Under a crawler's camera carrier is a service port, through which cable plugs are mated and pushed up into a small junction room. Please design its closure.

Datum is the carrier's flat underside, on the port's axis. The port is threaded M18 x 1 to 7.5 mm deep. Its mouth is a smooth seat of 19 mm diameter, 2 mm deep, with a short lead-in for an O-ring of 16.3 x 1.5 mm. The carrier is of bare 6061 aluminium, and its nearest edge is 13 mm from the axis. When the camera folds down, the hull comes within 5 mm of the underside.

It must stay tight in 5 m of sewage, and be opened and closed many times in a workshop. 150 a year.

Water at 5 m pushes with only 0.05 N/mm² × 284 mm² = 14 N, so sealing and headroom decide the shape, not strength. The plug is turned from 6061 aluminium. Dry, its thread would gall in the carrier's, which is of the same bare metal, so thread and O-ring must be greased at every closing.

Four millimetres of M18 x 1 give four turns of thread. Above them a smooth neck of 16.6 mm carries the O-ring. In the 19 mm seat the ring has 1.2 mm of room for its 1.5 mm cord, a squeeze of 20 per cent, and the flange stops on the underside, so the squeeze doesn't depend on how hard the plug is tightened.

The flange is 24 mm wide, 1 mm inside the carrier's edge, and 4 mm high with a bevelled rim, so it clears the hull by 1 mm. A hexagon on top of the flange would not fit there. Two blind holes, 3.2 mm wide and 13 mm apart, take a pin spanner instead, and don't break through to the dry side of the seal.

The model, in CadQuery:

```python
"""Carrier plug, drawn upside down: z = 0 is the carrier's underside, and +z points down, out of the port."""

import cadquery as cq

EDGE = 0.3  # chamfer of turned edges
PORT_NECK = 1.4
PLUG_THREAD = 18

thread_radius = PLUG_THREAD / 2
neck_radius = (PLUG_THREAD - PORT_NECK) / 2

plug = (
    cq.Workplane("XZ")
    .polyline([
        (0, -6),
        (thread_radius - EDGE, -6),
        (thread_radius, -6 + EDGE),
        (thread_radius, -2),
        (neck_radius, -2),
        (neck_radius, 0),
        (12 - EDGE, 0),
        (12, EDGE),
        (12, 3),
        (11, 4),
        (0, 4),
    ])
    .close()
    .revolve(360, (0, 0, 0), (0, 1, 0))
)
plug = (
    plug.faces(">Z")
    .workplane(origin=(0, 0, 0))
    .pushPoints([(-6.5, 0), (6.5, 0)])
    .hole(3.2, 2.5)  # for a pin spanner
)

result = plug
```
